A lever locks a drone's folding arm by pulling sideways on this piece, with up to 8.2 kN. It stands upright in two ears, each 15.4 mm thick and 12.4 mm apart, one with a 10 mm hole and the other with an 8 mm one; between them the lever's slot is 9.2 mm wide. Parts vary by some tenths, so on assembly a fitter must be able to shift the pulled surface by at least 0.6 mm until the lever shuts hard, and then fix it for good. It gets wet, and 320 a year are needed.

Shifting a surface without shims suggests an eccentric that is turned and then locked. The middle, 12.4 mm long, is 9 mm in diameter and stands 0.4 mm off centre, so half a turn moves it 0.8 mm.

The two holes bound that offset. The eccentric must pass the wider one: 4.5 + 0.4 = 4.9 mm, inside the shank's 4.98 mm radius. It must also cover the 8 mm end all round: 4.5 − 0.4 = 4.1 mm. So every step gets smaller toward the far end, and the pin goes in from one side.

A 16 mm head with flats 13 mm apart is turned with a spanner; the 8 mm end stands 13 mm out of the far ear for a washer and an M8 lock nut. The 8 mm section is the weakest: 4.1 kN / 50 mm² = 82 MPa of shear. Bending is far worse: if the ear bears evenly along its 15.4 mm, it comes to 4.1 kN × 7.7 mm / 50 mm³ = 630 MPa. So the 42CrMo4 must be quenched and tempered: at this size it then yields at 900 MPa, and bears this and the lever's rubbing; nickel keeps rust off.

The model, in CadQuery:

```python
"""Latch pin."""

import cadquery as cq

FOLD_PIN_D, FOLD_PIN_PLAY, FOLD_PIN_HEAD, FOLD_PIN_HEAD_H, FOLD_PIN_AF, FOLD_PIN_THREAD = 10, 0.04, 16, 6, 13, 14
LATCH_EAR_W = 21.6
LATCH_SLOT_W = 6.2
PIVOT_D = 8
ECCENTRIC_D = 9
ECCENTRICITY = 0.4
BOTH = (1, -1)


def headed_pin(shank):
    """shank: a solid from the head down."""
    flats = (
        cq.Workplane("XY", origin=(0, 0, 2))
        .pushPoints([(0, s * (FOLD_PIN_AF + FOLD_PIN_HEAD / 2) / 2) for s in BOTH])
        .box(FOLD_PIN_HEAD, FOLD_PIN_HEAD / 2, FOLD_PIN_HEAD_H, centered=(True, True, False))
    )
    return cq.Workplane("XY").circle(FOLD_PIN_HEAD / 2).extrude(FOLD_PIN_HEAD_H).cut(flats).union(shank)


ECCENTRIC_FROM, ECCENTRIC_TO = (s * LATCH_SLOT_W - LATCH_EAR_W + 0.1 for s in BOTH)
LATCH_PIN_END = -2 * LATCH_EAR_W - FOLD_PIN_THREAD + 1

shank = cq.Workplane("XY").circle((FOLD_PIN_D - FOLD_PIN_PLAY) / 2).extrude(ECCENTRIC_FROM)
eccentric = (
    cq.Workplane("XY", origin=(0, ECCENTRICITY, ECCENTRIC_FROM))
    .circle(ECCENTRIC_D / 2)
    .extrude(ECCENTRIC_TO - ECCENTRIC_FROM)
)
pivot = (
    cq.Workplane("XY", origin=(0, 0, ECCENTRIC_TO))
    .circle(PIVOT_D / 2)
    .extrude(LATCH_PIN_END - ECCENTRIC_TO)
    .faces("<Z")
    .chamfer(1)
)

result = headed_pin(shank).union(eccentric).union(pivot)
```
